- Keeps welding dust and splashed water out of a robot's connector box, under a flat screwed lid.
- The box has a window of 192 by 129 mm with 8 mm corner radii.
- Round the window runs a rebate 2 mm deep. Its outer edge is 204 by 141 mm with 10 mm corner radii, on the same centre.
- The lid is drawn down by four M5 screws on a rectangle of 210 by 147 mm, until it lands on the metal round the rebate.
- The lid is opened now and then for service, and the seal must recover.
- 5 to 40 °C; 400 a year.

Because the lid lands on metal, the screws can't crush the seal. Its thickness alone sets the squeeze. I choose 3 mm closed-cell foam in the 2 mm rebate, so it is pressed by a third. That takes up unevenness in the paint and the milled face, and asks little force of a lid held only at its corners. A solid rubber sheet would resist that squeeze far more and bow the lid between its screws.

The ring follows the rebate outside and the window inside, which makes it 6 mm wide along its sides. The screws lie outside it, so it needs no holes, and no leak path passes a thread. It is cut in one piece by laser. That leaves no joint at the corners and needs no cutting die for 400 a year.

The model, in CadQuery:

```python
"""Lid gasket, uncompressed. The window's centre is at x = 0, y = 195; the floor of the rebate is at z = 0."""

import cadquery as cq

LID_SIZE, LID_MIDDLE, LID_LAP = (228, 165), (0, 195), 18
GASKET = 3
REBATE_WIDTH = 6
REBATE_CORNER = 10
BOX_WINDOW = [size - 2 * LID_LAP for size in LID_SIZE]
BOX_REBATE = [size - 2 * (LID_LAP - REBATE_WIDTH) for size in LID_SIZE]


def block(size, radius):
    return (
        cq.Workplane("XY")
        .center(*LID_MIDDLE)
        .rect(*size)
        .extrude(GASKET)
        .edges("|Z")
        .fillet(radius)
    )


gasket = block(BOX_REBATE, REBATE_CORNER).cut(block(BOX_WINDOW, 8))

result = gasket
```
